- Needed: 50 million a year, for a disposable 15 mL sample tube of clear polypropylene.
- Purpose: close the tube by hand or machine, seal it and reopen.
- Datum: the tube's rim; depths in mm below it.
- Neck thread: 19 × 2.5 right-hand, round, 0.85 deep, from 1.5 to 6.5.
- Rim: outer bevel at 30° from the axis, 17.0 across at 0.4 deep.
- Mouth: 15.5 across at the rim, 15.0 (-0.05/+0.06) at 2.5, then narrowing 0.5° a side.
- Top face: 0.8 to 2.3 above the rim, and fit to write on.
- Outside: chucks take 21.3 to 23.5 across; rack pitch is 24.
- Loads: 0.5 N·m closing; 1.5 bar inside at 100 °C, briefly.
- Cold: -86 °C.
- Thread must still hold when the seal opens.
- Gloved fingers turn it; laid on its side, it should not roll.
- Nothing may leach into the sample.

One HDPE moulding can be both cap and seal, because the resin is soft enough for a thin lip to spring against the harder mouth.

The lip is 15.18 mm across, 0.18 mm over the bore. It thins from 0.8 mm at the root to about 0.65 mm at its sealing band, and a tapered nose finds the mouth. A 30° seat meets the rim's bevel and stops the cap, with 0.3 mm left above the rim. In the cold, HDPE shrinks more than the tube: the lip loosens but the seat tightens.

The roof is 1.5 mm thick and flat for writing. At 1.5 bar and 100 °C it is close to yield, so this needs testing.

Twelve flats, 22 mm across, stop rolling, and five grooves on each give grip. The grooves run out at the top, along the mould's pull.

The 0.85 mm thread is too deep to strip off its core, so the core unscrews. The 24 notches inside the skirt's edge hold the cap meanwhile.

The part in build123d (millimetres):

```python
"""Cap, open end down at z = 0; the tube's rim, the brief's datum, is at z = 8.5."""

from math import radians, tan
from build123d import *

LENGTH = 120.2  # with the cap on; rotor buckets take 119.5 to 121
BARREL_D = 17
MOUTH_D = 15
MOUTH_LEAD = 2.5  # lead-in, so deep that the lip bears near its free end
THREAD_D = 19
PITCH = 2.5
TURNS = 2
COLLAR_H = 1  # plain between rim and thread
RUN_OUT = 0.5
CAP_H = 10
CAP_AF = 22
CAP_DRAFT = 2
FLATS = 12
CORNER_R = 5
EDGE_R = 1.2
GROOVES = 5  # on each flat
GROOVE_PITCH = 0.85
GROOVE_R = 0.3
GROOVE_DEPTH = 0.2
BAND_H = 1.2
ROOF = 1.5
SKIRT_BORE = 19.6  # plain lead-in below the thread
SHOULDER_R = 0.4  # where the thread ends
NOTCHES = 24  # hold the cap while its core unscrews
NOTCH_W = 1.2
NOTCH_H = 0.5
LIP_H = 3.7
LIP_WALL = 0.6
LIP_ROOT = 0.8
LIP_NOSE = 0.1  # taper that finds the mouth
LIP_ROOT_R = 0.2
SEAL_H = 3.2
SQUEEZE = 0.18  # on the diameter
SEAL_DRAFT = 0.5  # on lip and mouth
SEAT_ANGLE = 30  # from the axis
BEVEL_H = 0.4
SEAT_H = 0.6  # its mouth stays inside the thread's crests, so that the core unscrews
RIM_GAP = 0.3  # over the rim, so that the cone bears first at all limits
RIM_Z = LENGTH - ROOF
CAP_Z = LENGTH - CAP_H
CEILING = CAP_H - ROOF
SHOULDER = CEILING - SEAT_H
LIP_D = MOUTH_D + SQUEEZE
THREAD_TOP = RIM_Z - COLLAR_H - RUN_OUT
THREAD_END = THREAD_TOP - TURNS * PITCH


def seat_radius(depth):
    """Radius of the rim's bevel and the cap's seat, so far below the rim."""
    return BARREL_D / 2 + (depth - BEVEL_H) * tan(radians(SEAT_ANGLE))


def lip_radius(depth):
    """Outer radius of the free lip, so far below the rim."""
    return LIP_D / 2 - (depth - MOUTH_LEAD) * tan(radians(SEAL_DRAFT))


with BuildPart() as cap:
    with BuildSketch():
        RegularPolygon(CAP_AF / 2, FLATS, major_radius=False, rotation=180 / FLATS)
    extrude(amount=CAP_H, taper=CAP_DRAFT)
    fillet(cap.edges().group_by(Axis.Z)[1], CORNER_R)
    fillet(cap.edges().group_by(Axis.Z)[-1], EDGE_R)

    # Grip grooves lean with the flats and run out through the top edge
    groove_x = CAP_AF / 2 - BAND_H * tan(radians(CAP_DRAFT)) + GROOVE_R - GROOVE_DEPTH
    with BuildPart(mode=Mode.PRIVATE) as grooves:
        with BuildSketch(Location((groove_x, 0, BAND_H), (0, -CAP_DRAFT, 0))):
            with GridLocations(0, GROOVE_PITCH, 1, GROOVES):
                Circle(GROOVE_R)
        extrude(amount=CAP_H)
    with PolarLocations(0, FLATS):
        add(grooves.part, mode=Mode.SUBTRACT)

    # Lead-in, thread up to the shoulder, cone seat and plug lip
    with BuildSketch(Plane.XZ) as bore:
        skirt = [(SKIRT_BORE / 2, 0), (THREAD_D / 2, THREAD_END - CAP_Z), (THREAD_D / 2, SHOULDER)]
        seat = [(seat_radius(depth), CEILING - depth) for depth in (SEAT_H, -RIM_GAP)]
        band = [(lip_radius(depth), CEILING - depth) for depth in (-RIM_GAP, SEAL_H)]
        nose = [(LIP_D / 2 - inset, CEILING - LIP_H) for inset in (LIP_NOSE, LIP_WALL)]
        root = (LIP_D / 2 - LIP_ROOT, CEILING)
        Polygon((0, 0), *skirt, *seat, *band, *nose, root, (0, CEILING), align=None)
        blends = {skirt[-1]: SHOULDER_R, seat[-1]: LIP_ROOT_R, band[0]: LIP_ROOT_R, root: LIP_ROOT_R}
        for corner, radius in blends.items():
            fillet(bore.vertices().sort_by_distance(corner)[0], radius)
    revolve(axis=Axis.Z, mode=Mode.SUBTRACT)

    # Notches in the skirt's inner edge
    with BuildSketch():
        with PolarLocations(SKIRT_BORE / 2, NOTCHES, start_angle=180 / NOTCHES):
            Rectangle(NOTCH_W, NOTCH_W)
    extrude(amount=NOTCH_H, taper=CAP_DRAFT, mode=Mode.SUBTRACT)

result = cap.part
```
